- A driven wheel for a table-top school robot; it carries a separate rubber tyre.
- Datum: axle and the tyre's middle plane, inboard negative.
- Tyre: stretches over a drum of 64.6 mm, 8.8 wide, with lips that hook about 0.85 over both edges.
- Shaft: acetal, 5.35 mm round with two flats 3.7 apart, both 0.14 less at its end, from -8.9 to -2.2. Its end has a hole for a 2 mm tapping screw with a 3.8 mm head.
- A fixed wall stands at -9.0.
- Torque up to 0.07 N m. When a pupil leans on the robot, 52 N presses up at the tread.
- Pupils fit it and take it off by hand.
- 12,000 a year, indoors.

Two jobs meet here: a round drum for the tyre and a firm grip on a soft shaft. One ABS moulding does both, parted in the middle of the web so that it needs no slides.

The hub runs inboard to -8.6, 0.4 mm short of the wall, to hold as much shaft as there is: 6.4 mm. Its bore has flats 3.8 apart and follows the shaft's slight taper, so the wheel pushes on easily and keeps about 0.1 mm of play. The flats carry the torque; the screw only keeps the wheel on. A 1.4 mm floor takes the screw, and the head sinks into a recess in the raised boss.

The web is 2.3 mm and the rim 2.5 mm thick. A groove round the hub, behind the boss, keeps the wall there thin too. Eight holes of 8.5 mm take about 1 g out of the web.

The model, in CadQuery:

```python
"""Wheel."""

import cadquery as cq

TAPPER_HOLE = 2.2
DRAFT, FINE_DRAFT = 1, 0.6
RIM_D, RIM_BORE, RIM_W = 64.6, 59.6, 8.8
WEB = (-2.8, -0.5)  # from the tyre's middle, outward
WEB_HOLES, WEB_HOLE_D, WEB_HOLE_R = 8, 8.5, 18.5
BOSS_FOOT_D, BOSS_TOP_D, BOSS_TOP = 18.5, 14, 2.3
HUB_D, HUB_END, HUB_FLOOR = 8.6, -8.6, (-2.2, -0.8)
HUB_RECESS_D = 4.6
SHAFT_D = 5.4
SHAFT_FLATS = 3.7


def double_d(d, flats):
    """A circle with two flats that face along X."""
    return cq.Sketch().circle(d / 2).rect(flats, d + 1, mode="i")


rim, bore, half, (inner, outer), mid = RIM_D / 2, RIM_BORE / 2, RIM_W / 2, WEB, sum(WEB) / 2

body = (
    cq.Workplane("XZ")
    .moveTo(0, HUB_END)
    .lineTo(HUB_D / 2, HUB_END)
    .lineTo(HUB_D / 2 + 0.15, 0.3)
    .lineTo(5.8, 0.3)
    .lineTo(7.6, inner)
    .lineTo(bore - 0.6, inner)
    .lineTo(bore, -half)
    .lineTo(rim - 0.4, -half)
    .lineTo(rim - 0.03, 0.4 - half)
    .lineTo(rim, mid)
    .lineTo(rim - 0.08, half - 0.4)
    .lineTo(rim - 0.5, half)
    .lineTo(bore, half)
    .lineTo(bore - 0.3, outer + 2.7)
    .threePointArc((bore - 1.3, outer + 0.8), (bore - 3.3, outer))
    .lineTo(BOSS_FOOT_D / 2, outer)
    .lineTo(BOSS_TOP_D / 2 + 0.5, BOSS_TOP - 0.5)
    .threePointArc((BOSS_TOP_D / 2 + 0.05, BOSS_TOP - 0.12), (BOSS_TOP_D / 2 - 0.5, BOSS_TOP))
    .lineTo(0, BOSS_TOP)
    .close()
    .revolve(360, (0, 0, 0), (0, 1, 0))
)

web_holes = (
    cq.Workplane("XY", origin=(0, 0, inner))
    .polarArray(WEB_HOLE_R, 0, 360, WEB_HOLES)
    .circle(WEB_HOLE_D / 2)
    .extrude(outer - inner)
)
shaft = (
    cq.Workplane("XY", origin=(0, 0, HUB_END))
    .placeSketch(double_d(SHAFT_D + 0.05, SHAFT_FLATS + 0.1))
    .extrude(HUB_FLOOR[0] - HUB_END, taper=FINE_DRAFT)
)
body = body.cut(web_holes).cut(shaft)

# the mouth of the shaft hole
mouth = cq.selectors.BoxSelector(
    (-SHAFT_D / 2 - 0.2, -SHAFT_D / 2 - 0.2, HUB_END - 0.1),
    (SHAFT_D / 2 + 0.2, SHAFT_D / 2 + 0.2, HUB_END + 0.1),
    boundingbox=True,
)
body = body.edges(mouth).chamfer(0.3)

tapper_hole = (
    cq.Workplane("XY", origin=(0, 0, HUB_FLOOR[0]))
    .circle(TAPPER_HOLE / 2)
    .extrude(HUB_FLOOR[1] - HUB_FLOOR[0])
)
# drawn at the boss top, narrows downward
recess = (
    cq.Workplane("YX", origin=(0, 0, BOSS_TOP))
    .circle(HUB_RECESS_D / 2)
    .extrude(BOSS_TOP - HUB_FLOOR[1], taper=DRAFT)
)

result = body.cut(tapper_hole).cut(recess)
```
